A power board of 78 × 56 × 1.6 mm has to stand upright beside the sealed laser source in a marking head, 1,000 times a year, on four press-in M3 standoffs 4.2 mm thick and 5 mm long overall. Measured from the source's front face and from the bed it stands on, the board's middle is 12 mm back and 33 mm up, with its holes 70 × 48 mm apart, and the source's side has M3 threads 6 mm deep at 8, 22 and 36 mm back, 7, 33 and 7 mm up. From 40 mm up a heat sink juts 4 mm beyond that side, the head's cover is 24.5 mm away from it, and the board's tallest part is 12.5 mm high; the load is the board's weight and the push of its plugs.

What carries the board must get past the heat sink and still leave room under the cover. A flat plate does both: 82 × 64 mm, laser-cut from 2 mm 5052-H32 and tumbled. It stands on three 4 mm spacers, so its upper part lies against the sink's side.

The thickness counts. Spacer 4, plate 2, the 3 mm of standoff that shows and a 1.6 mm board add up to 10.6 mm. That leaves 13.9 mm to the cover for parts 12.5 mm high.

The three 3.4 mm screw holes form a triangle 28 mm long and 26 mm high. They lie behind the board, where low screw heads fit in the 3 mm gap, so the plate is screwed on before the board.

The four standoff holes are drilled to 4.2 mm after laser cutting, as the standoffs are pressed in. The plate reaches 2 mm past the board at front and rear.

The model, in FreeCAD:

```python
"""Left side plate, lying flat: x runs to the rear, with the source's front face at x = 190, y is the height above the bed, and the board's side is at z = 0."""

import FreeCAD as App
import Part
from FreeCAD import Vector

SIDES = (1, -1)
CLEAR = {1.6: 1.8, 2: 2.4, 2.5: 2.9, 3: 3.4, 4: 4.5, 5: 5.5}  # ISO 273 medium
SIDE_T, SIDE_H, SIDE_Y, LEFT_SIDE_END = 2, 64.5, (161, 335), 243
LEFT_SCREWS = [(198, 7), (226, 7), (212, 33)]
STANDOFF_D = 4.2
BOARD_H = 33
POWER_Y, POWER_BOARD = 202, (78, 56)
BOARD_EDGE = 4  # hole centres from the edges


def level(points, z, about=(0, 0)):
    return [Vector(about[0] + x, about[1] + y, z) for x, y in points]


def drill(shape, points, d, depth):
    """Holes at points on the bottom face."""
    return shape.cut([Part.makeCylinder(d / 2, depth, p) for p in points])


def board_holes(size):
    return [(a * (size[0] / 2 - BOARD_EDGE), b * (size[1] / 2 - BOARD_EDGE)) for a in SIDES for b in SIDES]


end = LEFT_SIDE_END
holes = LEFT_SCREWS
standoffs = level(board_holes(POWER_BOARD), 0, (POWER_Y, BOARD_H))

plate = Part.makeBox(end - SIDE_Y[0], SIDE_H - 0.5, SIDE_T, Vector(SIDE_Y[0], 0.5, 0))
plate = plate.makeFillet(1, [e for e in plate.Edges if e.BoundBox.ZLength > SIDE_T / 2])
plate = drill(plate, level(holes, 0), CLEAR[3], SIDE_T)
plate = drill(plate, standoffs, STANDOFF_D, SIDE_T)

result = plate
Part.show(result)
```
